Inside a vacuum gate valve, a leaf spring 0.8 mm thick and 56 mm wide draws two plates together. This part clamps one end of the leaf to a ledge on the gate.

Taking the middle of the ledge and the leaf's top face as datum:

- The ledge is 12 mm wide along the leaf and 56 mm long across it. Four M4 threads, 15 mm apart, run along its middle.
- The other plate comes down to 4.6 mm above the leaf.
- Behind the ledge, a moving guide comes within 12 mm of the screw row.

The far end of the leaf pulls upward, so the leaf bends against this part. The pull is 42 N at rest and about 170 N with the plates parted, 20,000 times over. Surroundings are 10⁻⁷ mbar and up to 120 °C, with no plating allowed. We need 1,500 a year.

Sawn from 12 x 4 mm stainless 304 flat bar with rounded edges, this part needs only four drilled and countersunk holes. Bare stainless steel suits the vacuum without plating.

- **Outline:** 12 x 56 mm matches the ledge, so the leaf is gripped over its full width and to within 1 mm of the ledge's edge.
- **Thickness:** 4 mm leaves 0.6 mm below the other plate. No screw head fits in that gap, so the heads are sunk flush. The 9 mm countersinks go 2.25 mm deep and leave 1.75 mm of straight 4.5 mm hole beneath them.
- **Edges:** the long edges have a 1 mm radius. The leaf bends up against the front one at every closing, and a sharp corner there would mark the strip where it is bent hardest and could start a crack.

The part in OpenSCAD (millimetres):

```openscad
// Clamp bar.

$fn = 96;

ROW_PITCH = 15;
ROW_SCREWS = 4;
BAR_W = 12;
BAR_L = 56;
BAR_T = 4;
BAR_ROUND = 1;
M4_CLEAR = 4.5;  // holes for ISO 10642 M4
M4_SINK = 9;
ROW = [for (k = [0 : ROW_SCREWS - 1]) (k - (ROW_SCREWS - 1) / 2) * ROW_PITCH];
eps = 0.01;

// Bar along y, with its four long edges rounded
module bar() {
    rotate([90, 0, 0])
        linear_extrude(BAR_L, center = true)
            translate([0, BAR_T / 2])
                offset(r = BAR_ROUND)
                    square([BAR_W - 2 * BAR_ROUND, BAR_T - 2 * BAR_ROUND], center = true);
}

// Through hole with a 90 degree countersink, its mouth at z = BAR_T
module screw_hole() {
    sink = (M4_SINK - M4_CLEAR) / 2;
    translate([0, 0, -eps])
        cylinder(h = BAR_T + 2 * eps, d = M4_CLEAR);
    translate([0, 0, BAR_T - sink])
        cylinder(h = sink + eps, r1 = M4_CLEAR / 2, r2 = M4_SINK / 2 + eps);
}

difference() {
    bar();
    for (y = ROW)
        translate([0, y, 0])
            screw_hole();
}
```
